- Carries a hexapod's six lower joints and houses its driver board. Datum: centre of underside, z up.
- Joint discs: 30 mm, seated at z 6.3, 151.8 mm out along 90°, 210° and 330°, 23 mm either side. Each has M4 threads 10.5 mm either side, across that line, and a 3 mm dowel 9.5 mm anticlockwise, 6.5 mm outward.
- Joints swing above z 9.5.
- Ring board, 186/90 mm, with a tongue 68 mm wide out to radius 116 at 30°, top at z 18.5; M3 screws: six at radius 85 from 0°, two at radius 92 along 30°, ±28 mm. A sheet closes its room.
- Six D-sub 15 flanges at z 26, radius 68, ±10 mm beside the joints' lines, long side radial.
- Data panel: radius 117.5 at 30°, z 11.5, M3 80 mm apart.
- M16 inlet: radius 99, 150°. M4 earth.
- Bench: M6 screws, two 8 mm dowels.
- 500 N peak per joint; 50 mm opening; 400 mm circle.
- 120 yearly.

Joints, board and connectors all need true positions on one body, and 120 a year pays for no casting pattern. So it is milled from 6061-T6 plate and nickel plated.

The plate is 348 mm across and 28 mm thick, with a 68 mm opening. Three scallops, 166 mm wide, remove metal where no joint sits, about 0.45 kg each.

Each pair of joints stands in a well, open only at the top, with its floor at z 9. A 30 mm pilot goes down to z 6.3 and centres the disc before the dowel engages. The M4 heads are sunk 4.2 mm from below, which leaves 2.1 mm of metal under each; that is the thinnest place in the load path.

The board's room is 220 mm round and 21 mm deep, with a hub left round the opening. At 30° a duct 72 mm wide leads out of it to the data panel and takes the board's tongue, with 2 mm to spare on each side. Bosses bring the board to z 18.5. Over the D-sub sockets the roof is thinned to 2 mm, so that their flanges sit at z 26. The bench screws' heads are sunk 12 mm from above.

CAD program (build123d, mm):

```python
"""Base."""

import math
from types import SimpleNamespace
from build123d import *

LOBES = (90, 210, 330)  # of the base; the platform's lobes lie over the scallops between them
PAIR = 46  # between the two joints of a lobe
BASE_PIN_R, BASE_PIN_Z = 151.8, 32
TOP_PIN_R, TOP_PIN_Z, TOP_PIN_SKEW = 91, 303.5, 25
OFFSET = 9  # between the two pins of a cardan
EDGE = 0.3  # broken edges
LEAD_IN = 0.5
PITCH = {1.6: 0.35, 2: 0.4, 2.5: 0.45, 3: 0.5, 4: 0.7, 6: 1}  # ISO 261, coarse
CLEAR = {1.6: 1.8, 2: 2.2, 2.5: 2.9, 3: 3.4, 4: 4.5, 6: 6.6}  # ISO 273
BASE_D, BASE_T, BASE_BORE = 348, 28, 68
BASE_SCALLOP, BASE_SCALLOP_R = 166, 125  # width and radius
MOUNTS = [(s * x, y) for x, y in ((75, -120), (160, -15), (75, 120)) for s in (-1, 1)]  # for ISO 4762 M6
MOUNT_BORE, MOUNT_SINK = 11, 12
LOCATORS, LOCATOR_D = [(85, -138), (-77, 142)], 8  # for ISO 2338 dowels
WELL_Z, WELL_FROM, WELL_TO, WELL_W = 9, 132, 168.5, 89  # the well in which a pair of joints is sunk
WELL_BAY, WELL_BAY_R = 131, 9
ROOM_D, ROOM_Z, HUB_D = 220, 21, 88  # the board's room underneath
REBATE_D = 236
REBATE_Z = 4
COVER_RINGS = ((113.5, 6, 0), (39.5, 3, 30))  # radius, count and first angle of the screws
BOSS_D, BOARD_Z = 9, 18.5
DSUB_R, DSUB_PAIR, DSUB_Z = 68, 20, 26
DSUB_SCREWS = 33.3  # IEC 60807-3, shell size A
DSUB_WINDOW, DSUB_POCKET = (27, 11, 2.5), (46, 40, 5)
DATA_ANGLE, DUCT_W, PANEL_R = 30, 72, 117.5  # the data socket's way out
PANEL_BAY = 104
PANEL_SCREWS = 80
PANEL_Z = 11.5
POWER_ANGLE, POWER_R, POWER_THREAD = 150, 99, (16, 1.5)
EARTH_ANGLE, EARTH_R, EARTH_DEPTH = 62, 124, 8
TAP_DEPTH = 5.5  # blind M3 threads
CORNER_R = 6.5
FORK_D = 30
FORK_FLOOR = 6.3
BASE_FORK_SCREWS = [(-10.5, 0), (10.5, 0)]
FORK_DOWEL = (-9.5, 6.5)
FORK_BORE, FORK_SINK = 8, 4.2  # for ISO 4762 M4
DOWEL_IN = 4
DOWEL_SEAT = 2.97
UP = (Align.CENTER, Align.CENTER, Align.MIN)
CUT = Mode.SUBTRACT
FLIP = Rot(180, 0, 0)


def polar(radius, angle, across=0):
    """The point at that radius along the angle, and so far to its left."""
    c, s = math.cos(math.radians(angle)), math.sin(math.radians(angle))
    return (radius * c - across * s, radius * s + across * c)


def on_rings(rings):
    return [polar(r, first + 360 * k / count) for r, count, first in rings for k in range(count)]


def radial(radius, angle, z):
    """A place on a cylinder, its z pointing outward."""
    return Rot(0, 0, angle) * Pos(radius, 0, z) * Rot(0, 90, 0)


def outline(corners):
    """A face through corners (x, y) or (x, y, size): a positive size chamfers the corner, a negative one rounds it."""
    points, cuts = [Vector(*c[:2]) for c in corners], []
    for k, (p, corner) in enumerate(zip(points, corners)):
        back, ahead = ((points[j % len(points)] - p).normalized() for j in (k - 1, k + 1))
        size, half = corner[2] if len(corner) > 2 else 0, math.radians(back.get_angle(ahead)) / 2
        leg = size if size >= 0 else -size / math.tan(half)
        crest = p + (back + ahead).normalized() * (size - size / math.sin(half)) if size < 0 else None
        cuts.append((p + back * leg, crest, p + ahead * leg))
    edges = []
    for (start, crest, end), following in zip(cuts, cuts[1:] + cuts[:1]):
        if crest is not None:
            edges.append(Edge.make_three_point_arc(start, crest, end))
        elif start != end:
            edges.append(Edge.make_line(start, end))
        if end != following[0]:
            edges.append(Edge.make_line(end, following[0]))
    face = Face(Wire(edges))
    return face if face.normal_at().Z > 0 else -face


def half_section(profile):
    """What is revolved about Z; the profile's corners are (diameter, z) or (diameter, z, size)."""
    return Plane.XZ * outline([(d / 2, *rest) for d, *rest in profile])


def blind_thread(d, depth):
    """The room of a blind tapped hole below z = 0: the thread, then the tap drill's run-out."""
    core, floor = d - PITCH[d], -depth - 3 * PITCH[d]
    with BuildPart() as hole:
        revolve(half_section([(0, 0), (d, 0), (d, -depth), (core, -depth), (core, floor), (0, floor - 0.18 * core)]), Axis.Z)
    return hole.part


def led_in(d, depth, lead):
    """The room of a blind bore below z = 0, with its lead-in."""
    with BuildPart() as bore:
        revolve(half_section([(0, 0), (d + 2 * lead, 0), (d, -lead), (d, -depth), (0, -depth)]), Axis.Z)
    return bore.part


def frame(origin, y, z):
    return Plane(origin, x_dir=y.cross(z), z_dir=z).location


def leg(lobe, side, pose=Location()):
    """The frames of one leg's links for a pose of the platform. Offset cardans take a few rounds to solve."""
    up, top_lobe = Vector(0, 0, 1), lobe + 60 * side
    base_pin, base_way = Vector(*polar(BASE_PIN_R, lobe, side * PAIR / 2), BASE_PIN_Z), Vector(*polar(1, lobe))
    top_fork = pose * frame((*polar(TOP_PIN_R, top_lobe, -side * PAIR / 2), TOP_PIN_Z), Vector(*polar(-side, top_lobe + side * TOP_PIN_SKEW)), -up)  # x toward the lean
    top_pin, top_way = top_fork.position, Plane(top_fork).y_dir
    foot_pin, yoke_pin = base_pin, top_pin
    for _ in range(8):
        along = (yoke_pin - foot_pin).normalized()
        foot_way, yoke_way = along.cross(base_way).normalized(), along.cross(top_way).normalized()
        foot_pin, yoke_pin = base_pin - base_way.cross(foot_way) * OFFSET, top_pin - top_way.cross(yoke_way) * OFFSET
    return SimpleNamespace(
        lobe=lobe, side=side, length=(yoke_pin - foot_pin).length,
        base_fork=frame(base_pin, base_way, up), lower=frame(foot_pin, foot_way, base_way.cross(foot_way)),
        strut=frame(foot_pin, foot_way, along), rod=frame(yoke_pin, yoke_way, along),
        upper=frame(yoke_pin, yoke_way, top_way.cross(yoke_way)), top_fork=top_fork,
        socket=Pos(*polar(DSUB_R, lobe, side * DSUB_PAIR / 2)) * Rot(0, 0, lobe))


LEGS = [leg(lobe, side) for lobe in LOBES for side in (-1, 1)]
COVER_SCREWS = on_rings(COVER_RINGS)
BOARD_SCREWS = on_rings([(85, 6, 0)]) + [polar(92, DATA_ANGLE, s * 28) for s in (-1, 1)]
PANEL_PLACE = radial(PANEL_R, DATA_ANGLE, PANEL_Z) * Rot(0, 0, 90)


def plan_points(forks, points):
    """Where points of the forks' discs lie on their plate."""
    return [tuple((fork * Pos(*p)).position)[:2] for fork in forks for p in points]


def at_height(points, z):
    return [Pos(x, y, z) for x, y in points]


def lobed(diameter, width, radius, first):
    """A disc with three scallops of that width and radius."""
    centre = sum(math.sqrt(r ** 2 - width ** 2 / 4) for r in (diameter / 2, radius))
    with BuildSketch() as plan:
        Circle(diameter / 2)
        with PolarLocations(centre, 3, first):
            Circle(radius, mode=CUT)
    return plan.sketch


def base_plan():
    return lobed(BASE_D, BASE_SCALLOP, BASE_SCALLOP_R, LOBES[0] + 60)


def well_plan():
    """The well of the lobe along +x, with a bay on the side to which each strut leans."""
    w = WELL_W / 2
    with BuildSketch() as plan:
        add(outline([(WELL_FROM, -w, -WELL_BAY_R), (WELL_TO, -w, -18), (WELL_TO, w, -18), (WELL_FROM, w, -WELL_BAY_R)]))
        with Locations(*[(WELL_BAY + WELL_BAY_R, s * PAIR / 2) for s in (-1, 1)]):
            SlotOverall(4 * WELL_BAY_R, 2 * WELL_BAY_R)
    return plan.sketch


def room_plan(diameter, duct):
    """A round room under the base, its duct, and the bay of the socket panel."""
    with BuildSketch() as plan:
        Circle(diameter / 2)
        with Locations(polar(PANEL_R - 15, DATA_ANGLE)):
            Rectangle(40, duct, rotation=DATA_ANGLE)
        with Locations(polar(PANEL_R + 15, DATA_ANGLE)):
            RectangleRounded(30, PANEL_BAY, CORNER_R, rotation=DATA_ANGLE)
    return plan.sketch


forks = [g.base_fork for g in LEGS]
m3, m4 = blind_thread(3, TAP_DEPTH), blind_thread(4, EARTH_DEPTH)
pilot, dowel = led_in(FORK_D, WELL_Z - FORK_FLOOR, LEAD_IN), led_in(DOWEL_SEAT, DOWEL_IN, EDGE)
with BuildPart() as base:
    extrude(base_plan(), BASE_T)
    Hole(BASE_BORE / 2)
    chamfer(base.edges().filter_by(GeomType.CIRCLE), EDGE)
    for lobe in LOBES:
        extrude(Pos(0, 0, WELL_Z) * Rot(0, 0, lobe) * well_plan(), BASE_T, mode=CUT)
    # Pilot, dowel and screws of each fork
    with Locations(at_height(plan_points(forks, [(0, 0)]), WELL_Z)):
        add(pilot, mode=CUT)
    with Locations(at_height(plan_points(forks, [FORK_DOWEL]), FORK_FLOOR)):
        add(dowel, mode=CUT)
    with Locations([p * FLIP for p in at_height(plan_points(forks, BASE_FORK_SCREWS), 0)]):
        CounterBoreHole(CLEAR[4] / 2, FORK_BORE / 2, FORK_SINK, WELL_Z)
    # The board's room and the cover's rebate
    room = room_plan(ROOM_D, DUCT_W)
    with BuildSketch():
        add(room)
        Circle(HUB_D / 2, mode=CUT)
    extrude(amount=ROOM_Z, mode=CUT)
    extrude(room_plan(REBATE_D, PANEL_SCREWS), REBATE_Z, mode=CUT)
    with Locations(at_height(BOARD_SCREWS, BOARD_Z)):
        Cylinder(BOSS_D / 2, ROOM_Z - BOARD_Z, align=UP)
    with Locations([p * FLIP for p in at_height(BOARD_SCREWS, BOARD_Z) + at_height(COVER_SCREWS, REBATE_Z)]):
        add(m3, mode=CUT)
    with Locations([PANEL_PLACE * Pos(s * PANEL_SCREWS / 2, 0) for s in (-1, 1)]):
        add(m3, mode=CUT)
    # The struts' sockets are screwed to a thin roof
    with BuildSketch(Plane.XY.offset(ROOM_Z)):
        with PolarLocations(DSUB_R, 3, LOBES[0]):
            RectangleRounded(*DSUB_POCKET)
    extrude(amount=DSUB_Z - ROOM_Z, mode=CUT)
    with BuildSketch(Plane.XY.offset(DSUB_Z)):
        with Locations([g.socket for g in LEGS]):
            RectangleRounded(*DSUB_WINDOW)
            with GridLocations(DSUB_SCREWS, 0, 2, 1):
                Circle(CLEAR[3] / 2)
    extrude(amount=BASE_T - DSUB_Z, mode=CUT)
    with Locations(at_height(MOUNTS, BASE_T)):
        CounterBoreHole(CLEAR[6] / 2, MOUNT_BORE / 2, MOUNT_SINK)
    with Locations(LOCATORS):
        Hole(LOCATOR_D / 2)
    with Locations(polar(POWER_R, POWER_ANGLE)):
        Hole(POWER_THREAD[0] / 2)
    with Locations((*polar(EARTH_R, EARTH_ANGLE), BASE_T)):
        add(m4, mode=CUT)

result = base.part
```
